- Stands between a turbocharger's turbine wheel and its bearing housing, to keep 760 °C exhaust off the oil-cooled iron.
- Datum: the rear face of the bearing housing's flange, z toward the turbine.
- It is gripped at its edge between that flange, 93.9 mm across, and a seat in the turbine housing that starts at 86 mm diameter in a 94 mm bore.
- The bearing housing's nose reaches z 7 at 66 mm diameter and z 10 at 30 mm.
- The turbine housing's mouth is 82 mm across.
- The wheel's back face turns at z 13. Its 15.5 mm shaft is pushed through after the shield is in place.
- 400 a year.

A thin cup with air behind it blocks heat better than a thick plate touching the housing. It touches only at its flange, 93.2 mm across, which the two housings pinch, so it needs no fixings of its own.

The cup is 12 mm deep. That leaves 1 mm to the spinning wheel and a little over 1 mm to the nose at its nearest. At 80.8 mm outside it clears the turbine housing's mouth by 0.6 mm all round. That gap ends at the pinched flange, so gas gets behind the cup only through the hole round the shaft. The 22 mm hole lets the shaft through with 3.25 mm to spare.

304 stainless, 0.8 mm thick, resists scaling at this temperature. The shield is spun over a mandrel from a round blank, which suits one thickness throughout and bends of 2 mm inside radius.

The part in OpenSCAD (millimetres):

```openscad
// Heat shield. Its z points to the turbine; the flange's front lies on z = 0.

$fn = 96;

REAR_R = 47;
REAR_Z = -88;
REAR_T = 7;
REAR_END = REAR_Z - 17;
WELD_Z = REAR_END - 1;
TURBINE_Z = WELD_Z - 2;
SHIELD_T = 0.8;
SHIELD_R = 40.4;
SHIELD_HOLE_R = 11;
SHIELD_BEND = 2;

SHIELD_DEPTH = REAR_Z - REAR_T - TURBINE_Z - 1;
SHIELD_RIM_R = REAR_R - 0.4;

inner = SHIELD_BEND;
outer = SHIELD_BEND + SHIELD_T;

// Points of a quarter arc about c, from angle a to angle b
function bend(c, r, a, b) =
    let (n = $fn / 4)
    [for (i = [0:n]) let (t = a + (b - a) * i / n) c + r * [cos(t), sin(t)]];

module shield() {
    flange_bend = [SHIELD_R + inner, outer];
    face_bend = [SHIELD_R - outer, SHIELD_DEPTH - outer];

    rotate_extrude($fn = 240)
        polygon(concat(
            [[SHIELD_RIM_R, 0]],
            bend(flange_bend, outer, 270, 180),
            bend(face_bend, inner, 0, 90),
            [[SHIELD_HOLE_R, SHIELD_DEPTH - SHIELD_T],
             [SHIELD_HOLE_R, SHIELD_DEPTH]],
            bend(face_bend, outer, 90, 0),
            bend(flange_bend, inner, 180, 270),
            [[SHIELD_RIM_R, SHIELD_T]]
        ));
}

shield();
```
